- Screens the first picofarads of a gauge's signal: two pins, their leads and a converter chip.
- Datum: y from the board's back face, z up from the steel roof on which the board stands, x from the board's middle.
- Inside: pins at x = ±1.5, up to 5.7 mm off the board, rising from the roof to z = 2.1; two screw heads at z = 4, standing 2.1 mm high; circuit 14 mm wide, up to z = 18.
- The roof is not on the circuit's ground, and the can is: they must not touch.
- Board: 1.6 mm thick, with 1.3 mm holes at x = ±7.35, z = 10.5 and 16.5, on the circuit's ground.
- Outside: a housing wall of 12.4 mm radius, its axis 2.4 mm in front of the datum face.
- It carries no load. 5,000 a year.

The steel roof already closes the lower end, so the can needs only a top and three walls. Its open end stops 0.7 mm above that roof, which keeps the two grounds apart.

It is 15 mm wide, 18.5 mm long and 7.1 mm high. The height leaves over 1 mm above the nearer pin, and the corners still clear the curved housing by about 0.5 mm.

I choose nickel silver, 0.3 mm thick, because it solders well. At this volume it is stamped and bent in one die. The corners are cut back 0.6 mm, so the bends don't tear into each other.

Four tabs, 0.9 mm wide and 2.4 mm long, pass through the board and stand 0.8 mm proud for solder.

The part in FreeCAD (millimetres):

```python
"""Screen can. Covers the pins, the leads and the capacitance converter; the steel roof faces its open end.

Drawn lying on its top: the origin is in the middle of the open end, on the top's outer face. Here y is the brief's
z less 0.7 mm, and z runs towards the board, whose back face is at z = CAN_H. The constants that end in _Z or _ZS are
heights in the whole gauge, where the roof is at ROOF_Z."""

import math

import FreeCAD as App
import Part
from FreeCAD import Vector

CASING_Z = 26
CASING_H = 13
ROOF_Z = CASING_Z + CASING_H
CAN_Z, CAN_L, CAN_W, CAN_H, CAN_T, CAN_BEND = ROOF_Z + 0.7, 18.5, 15, 7.1, 0.3, 0.3
CAN_TAB_ZS = (49.5, 55.5)
CAN_TAB_W = 0.9
CAN_TAB_L = 2.4

bend = CAN_BEND + CAN_T
floor_w = CAN_W - 2 * bend
floor_l = CAN_L - bend


def wall(length):
    """A wall with its bend, along +y; the bend starts at x = 0 and turns up towards +x."""
    c = math.sqrt(0.5)
    outer = Part.Arc(Vector(0, 0, 0), Vector(bend * c, 0, bend - bend * c), Vector(bend, 0, bend))
    inner = Part.Arc(
        Vector(CAN_BEND, 0, bend), Vector(CAN_BEND * c, 0, bend - CAN_BEND * c), Vector(0, 0, CAN_T)
    )
    profile = Part.Wire([
        outer.toShape(),
        Part.makeLine(Vector(bend, 0, bend), Vector(bend, 0, CAN_H)),
        Part.makeLine(Vector(bend, 0, CAN_H), Vector(CAN_BEND, 0, CAN_H)),
        Part.makeLine(Vector(CAN_BEND, 0, CAN_H), Vector(CAN_BEND, 0, bend)),
        inner.toShape(),
        Part.makeLine(Vector(0, 0, CAN_T), Vector(0, 0, 0)),
    ])
    return Part.Face(profile).extrude(Vector(0, length, 0))


can = Part.makeBox(floor_w, floor_l, CAN_T, Vector(-floor_w / 2, 0, 0))
walls = [
    wall(floor_l).translated(Vector(floor_w / 2, 0, 0)),
    wall(floor_w).rotated(Vector(0, 0, 0), Vector(0, 0, 1), 90).translated(Vector(floor_w / 2, floor_l, 0)),
    wall(floor_l).rotated(Vector(0, 0, 0), Vector(0, 0, 1), 180).translated(Vector(-floor_w / 2, floor_l, 0)),
]
tabs = [
    Part.makeBox(CAN_T, CAN_TAB_W, CAN_TAB_L, Vector(x, z - CAN_Z - CAN_TAB_W / 2, CAN_H))
    for z in CAN_TAB_ZS
    for x in (-CAN_W / 2, CAN_W / 2 - CAN_T)
]
can = can.multiFuse(walls + tabs).removeSplitter()

result = can
Part.show(result)
```
